Between a servo motor's flat side and its power receptacle stands a sealed base in which four leads are joined to the receptacle's cups. With the receptacle's axis and the motor's side face as datum, its M3 screws go in 11.5 mm along the motor and 20.5 across, the leads come out on the centre line at 11.5 along through a grommet 9.4 across, an earth screw with its lug stands 14.5 across, and on the other side of the axis a 4 mm pin stands 1 mm proud at 15.8; a 2 mm gasket must be squeezed to 1.6, and the flat is 52 mm wide. The receptacle has a 38.1 mm square flange with M3 screws 29.4 apart, a gasket under it that is squeezed to 0.8 mm, and a back 28.5 across that reaches 12 mm in from the flange, its seat may stand up to 35 mm above the side, it sees coolant spray and the pull of a cable, and 20,000 are made a year.

This is a small hollow block, 40 by 46 mm, die cast in A380 with draft toward its open underside, then faced and tapped.

Its top stands 23.2 mm above the motor's side. The receptacle's cups then end 12 mm above that side, which is the room in which the leads bend. The inside is 33 mm round, with a bay 12 wide to either hand; one takes the earth screw, the other the pin.

The fixing screws stand in open flutes, so a driver reaches them before the receptacle goes on. Each flute ends on a round foot 9 mm across, which stands 2 mm out from the block's side and keeps 1.5 screw diameters to the edge.

The feet stand 1.6 mm below the gasket's bed and seat on the motor. They set the squeeze and earth the block. Block and motor are painted, so the feet's undersides and the motor's side beneath them must be kept bare. The receptacle's threads end in solid corners, so they cannot leak.

The model, in CadQuery:

```python
"""Pedestal. Z is the receptacle's axis and points away from the motor, X runs along the motor; z = 0 is the gasket's bed, 1.6 above the motor's side."""

from math import radians, tan
import cadquery as cq

STOCK = 0.6
DRAFT = 1.5
CORE_DRAFT = 2.5
TAP_DRILL = {3: 2.5, 4: 3.3, 6: 5}
CLEAR = {3: 3.4, 4: 4.5, 6: 6.6}
GASKET_SET = 1.6
PEDESTAL_L = 40
PEDESTAL_W = 46
PEDESTAL_H = 21.6
PEDESTAL_R = 4.5
FLUTE_X, FLUTE_Y, FLUTE_W, FLUTE_LIP_R, PEDESTAL_FOOT = 11.5, 20.5, 6.4, 0.5, 3.9
FOOT_D = 9  # a round foot under each flute keeps its screw 1.5 d from the outer edge
PEDESTAL_ROOM_D, PEDESTAL_BAY, PEDESTAL_ROOF = 33, (12, 39.5), 4
BED_D, BED_W = 41.6, 17.6  # the gasket's bed between the four feet
SHELL_SCREWS = 29.4
SHELL_HOLE = 29.5
SHELL_THREAD, SHELL_DRILL = 5, 5.8  # blind M3 for the receptacle's screws


def square_of(a, b):
    return [(a, b), (-a, b), (-a, -b), (a, -b)]


def lean(height, angle):
    return height * tan(radians(angle))


PEDESTAL_SCREWS = square_of(FLUTE_X, FLUTE_Y)
RECEPTACLE_SCREWS = square_of(SHELL_SCREWS / 2, SHELL_SCREWS / 2)


def level(z):
    return cq.Workplane("XY", origin=(0, 0, z))


def drilled(z, places, d, depth):
    """Holes that go in below z."""
    return level(z).pushPoints(places).circle(d / 2).extrude(-depth)


def pedestal_room_outline():
    """Round under the receptacle, with bays between the flutes; one takes the earth screw."""
    bay_x, bay_y = PEDESTAL_BAY
    corners = cq.selectors.BoxSelector((-bay_x / 2 - 1, -bay_y, -1), (bay_x / 2 + 1, bay_y, 1))
    return (
        cq.Sketch()
        .circle(PEDESTAL_ROOM_D / 2)
        .rect(bay_x, bay_y)
        .clean()
        .vertices(corners)
        .fillet(2)
    )


def pedestal_casting():
    base = -GASKET_SET - STOCK
    outline = cq.Sketch().rect(PEDESTAL_L, PEDESTAL_W).vertices().fillet(PEDESTAL_R)
    body = level(base).placeSketch(outline).extrude(PEDESTAL_H - base, taper=DRAFT)

    # flutes for the screws
    flutes = (
        level(PEDESTAL_FOOT)
        .pushPoints(square_of(FLUTE_X, FLUTE_Y + 3))
        .slot2D(6 + FLUTE_W, FLUTE_W, 90)
        .extrude(PEDESTAL_H - PEDESTAL_FOOT, taper=-DRAFT)
    )
    body = body.cut(flutes)
    body = (
        body.edges()
        .filter(
            lambda e: abs(e.Center().z - (PEDESTAL_FOOT + PEDESTAL_H) / 2) < 0.01
            and abs(e.Center().y) > FLUTE_Y + 1
        )
        .fillet(FLUTE_LIP_R)
    )

    feet = (
        level(base)
        .pushPoints(PEDESTAL_SCREWS)
        .circle(FOOT_D / 2 + lean(PEDESTAL_FOOT - base, DRAFT))
        .extrude(PEDESTAL_FOOT - base, taper=DRAFT)
    )
    room = (
        level(base)
        .placeSketch(pedestal_room_outline())
        .extrude(PEDESTAL_H - PEDESTAL_ROOF - base, taper=CORE_DRAFT)
    )
    mouth = cq.Solid.makeCone(
        (SHELL_HOLE + 0.6) / 2,
        SHELL_HOLE / 2,
        PEDESTAL_ROOF,
        pnt=cq.Vector(0, 0, PEDESTAL_H - PEDESTAL_ROOF),
    )
    return body.union(feet).cut(room).cut(cq.Workplane(obj=mouth))


stock = level(-GASKET_SET).rect(2 * PEDESTAL_L, 2 * PEDESTAL_W).extrude(-2 * STOCK)

# The corners outside the bed are feet that seat on the housing: they set the gasket's squeeze and earth the pedestal.
bed = (
    level(0)
    .circle(BED_D / 2)
    .extrude(-GASKET_SET)
    .union(level(0).rect(BED_W, PEDESTAL_W + FOOT_D).extrude(-GASKET_SET))
)

result = (
    pedestal_casting()
    .cut(stock)
    .cut(bed)
    .cut(drilled(PEDESTAL_FOOT, PEDESTAL_SCREWS, CLEAR[3], PEDESTAL_FOOT + GASKET_SET))
    .cut(drilled(PEDESTAL_H, RECEPTACLE_SCREWS, TAP_DRILL[3], SHELL_DRILL))
    .cut(drilled(PEDESTAL_H, RECEPTACLE_SCREWS, 3, SHELL_THREAD))
)
```
